We need an anchor that lets a steel rod or an M8 screw hold an underwater thruster by its plastic duct, 240 a year. It sits on a flat on the duct's outside, where the acetal wall is 15.4 mm thick and the duct's mouth edge is 12 mm from the anchor's axis; its outer face must stand exactly 8 mm off that flat, because in some positions it bears on a side plate. The stainless rod is 8 mm across with 8.5 mm of M8 thread at its tip, and reversing thrust bends it with up to 7.3 N m at the anchor's outer face, in sea water. From that face the rod runs free for 111 mm to its other fixed end.

The rod brings bending, which neither a bare thread in acetal nor the rod's own thread should carry. So the bush is a hexagon, 17 mm across flats and 8 mm high, on an M14 x 1.5 shank 9.5 mm long, which leaves acetal behind it.

A plain socket, 8.1 mm wide and 10 mm deep, takes the rod's shank in retaining compound. The last 7.5 mm is threaded M8 and only pulls.

Held at both ends, the rod also pushes sideways with about 2 x 7.3 / 0.111 = 130 N, which over the hexagon's 8 mm raises the bending to 7.3 + 1.0 = 8.3 N m at the flat. The hexagon's face rests there, so the bending becomes a pull of about 8.3 / 0.0085 = 980 N on the outer thread, some 7 MPa of shear in the acetal. The weakest section is the relief groove just under the flat, 11.8 mm outside and 8.1 inside: 8,300 / 125 = 66 MPa.

Phosphor bronze stands sea water and doesn't gall on a stainless thread. It is turned from hexagon bar, so the spanner flats come with the stock.

The part in CadQuery (millimetres):

```python
"""Duct bush."""

import math

import cadquery as cq

C05 = 0.5
BUSH_AF, BUSH_HEAD = 17, 8
BUSH_THREAD = 14
BUSH_L = 9.5
BUSH_RELIEF = 2.5
BUSH_SOCKET = 10
ROD_D, ROD_SOCKET_D = 8, 8.1  # each end is bedded in a plain socket with retaining compound, so that no thread is bent


def groove(radius, z, width, depth):
    """The ring of a groove that goes inward from radius."""
    return cq.Workplane("XY", origin=(0, 0, z)).circle(radius).circle(radius - depth).extrude(width)


def rod_bush(flats, head, d, length, socket):
    """A hexagon on z = 0 and a shank below it; a plain socket for a rod."""
    shank = cq.Workplane("XY").circle(d / 2).extrude(-length).faces("<Z").edges().chamfer(C05)
    return (
        cq.Workplane("XY")
        .polygon(6, flats / math.cos(math.pi / 6))
        .extrude(head)
        .union(shank)
        .faces(">Z")
        .workplane(origin=(0, 0, head))
        .cboreHole(ROD_D, ROD_SOCKET_D, socket)
    )


bush = rod_bush(BUSH_AF, BUSH_HEAD, BUSH_THREAD, BUSH_L, BUSH_SOCKET)
bush = bush.cut(groove(BUSH_THREAD / 2, -BUSH_RELIEF, BUSH_RELIEF, 1.1))  # thread relief

result = bush
```
